We need the latch that keeps a drone's leg down. It works between two side plates 22 mm apart and turns on a 5 mm post, our datum. A second 5 mm post, 8 mm above it at (0, 8), can limit the swing. The lowered leg is a 16 mm tube along x, with its axis at y = 19. A pin through it at x = 1 stands out on both sides, is 3 to 3.5 mm thick, and rests on stops at y = 17.5. In a bad landing the leg pulls the pin toward +y with 486 N, half on each side. The latch must snap in as the leg comes down, must never open under load, and must let go when a finger presses it. A spring on the first post supplies 22 N mm. 4,000 a year.

The pin can only be held beside the tube, so the catch has two claws joined by a bridge, which is also the finger pad. It is laser-cut from 2 mm 5052-H32, which bends well, and both claws are bent up over one mandrel, so that their holes line up. It is 21.4 mm wide, leaving 0.3 mm to each side plate and 0.7 mm to the tube.

The pull acts 1 mm beyond the pivot on the closing side, so load draws the claws shut. Their faces stand at y = 21, which admits a 3.5 mm pin. A sloping tip lets the pin push the claws aside.

Each claw is 5 mm wide. 243 N, 4.3 mm off its middle, gives about 150 MPa against a yield of 193. A slot round the second post ends the swing at 12 degrees. On the pad, 11 mm from the pivot, the spring takes 2 N to overcome.

The model, in build123d:

```python
"""Catch. Two claws bent up from the finger pad; it turns about z, and the leg pulls toward +y."""

import math
from build123d import *

GAP = 22  # between the two side plates
LEG_PIN_D = 3
LEG_PIN_FREE = 3.5  # ISO 8752: where no hole closes it, the pin is up to so wide
CATCH_REACH = 19
CATCH_FACE = CATCH_REACH - LEG_PIN_D / 2 + LEG_PIN_FREE
CATCH_T, CATCH_W, CATCH_SWING = 2, GAP - 0.6, 12
CATCH_POST_D = 5
CATCH_HOLE = 5.2
CATCH_STOP = 8
CATCH_PAD = (-15, -7)  # the bridge between the claws, which a finger presses to free the leg
CATCH_CLAW = [(7.8, 10), (7.8, 22.4), (4.6, 27.4), (2.2, 27.4), (-2.3, CATCH_FACE), (2.8, CATCH_FACE), (2.8, 15)]  # with a 35 degree lead-in
CATCH_BODY = [(-5.5, 13), (-8, 9), (CATCH_PAD[0], 8.5), (CATCH_PAD[0], 0), (CATCH_PAD[1], 0), (CATCH_PAD[1], 5.2), (-4.8, 5.2), (-4.8, -2), (-2, -4.8), (2, -4.8), (4.8, -2)]


def outline(points, radius=0):
    """A polygon with rounded corners."""
    area = sum(a[0] * b[1] - a[1] * b[0] for a, b in zip(points, points[1:] + points[:1]))
    with BuildSketch() as shape:
        Polygon(*(points if area > 0 else points[::-1]), align=None)
        if radius:
            fillet(shape.vertices(), radius)
    return shape.sketch


def slit(points, width):
    """A narrow slot along a bent line."""
    with BuildSketch() as shape:
        for a, b in zip(points, points[1:]):
            SlotCenterPoint((Vector(a) + Vector(b)) / 2, b, width)
    return shape.sketch


def spot(place, x=0, y=0, z=0):
    return (place * Pos(x, y, z)).position


def plan(place, x=0, y=0):
    return tuple(spot(place, x, y))[:2]


def catch_side():
    """One claw, as far as its bend; the stop post meets the ends of the slot."""
    bend, play = 2 * CATCH_T, math.degrees((CATCH_HOLE - CATCH_POST_D) / 2 / CATCH_STOP)
    with BuildSketch() as shape:
        add(outline(CATCH_CLAW + CATCH_BODY, CATCH_T / 2))
        with Locations((CATCH_PAD[1] + 1, bend)):
            Rectangle(CATCH_W, CATCH_W, align=Align.MAX, mode=Mode.SUBTRACT)
        Circle(CATCH_HOLE / 2, mode=Mode.SUBTRACT)
        first, last = (plan(Rot(0, 0, turn), 0, CATCH_STOP) for turn in (play, CATCH_SWING - play))
        add(slit([first, last], CATCH_HOLE), mode=Mode.SUBTRACT)
    return shape.sketch


bend, (start, end) = 2 * CATCH_T, CATCH_PAD
with BuildPart() as catch:
    with BuildSketch(Plane.YZ.offset(start)):
        with Locations((2 * bend, 0)):
            RectangleRounded(4 * bend, CATCH_W, bend)
            RectangleRounded(4 * bend - 2 * CATCH_T, CATCH_W - 2 * CATCH_T, CATCH_T, mode=Mode.SUBTRACT)
        Rectangle(2 * bend, 2 * CATCH_W, mode=Mode.INTERSECT)
    extrude(amount=end - start)
    for z in (CATCH_W / 2 - CATCH_T, -CATCH_W / 2):
        extrude(Pos(0, 0, z) * catch_side(), amount=CATCH_T, dir=(0, 0, 1))

result = catch.part
```
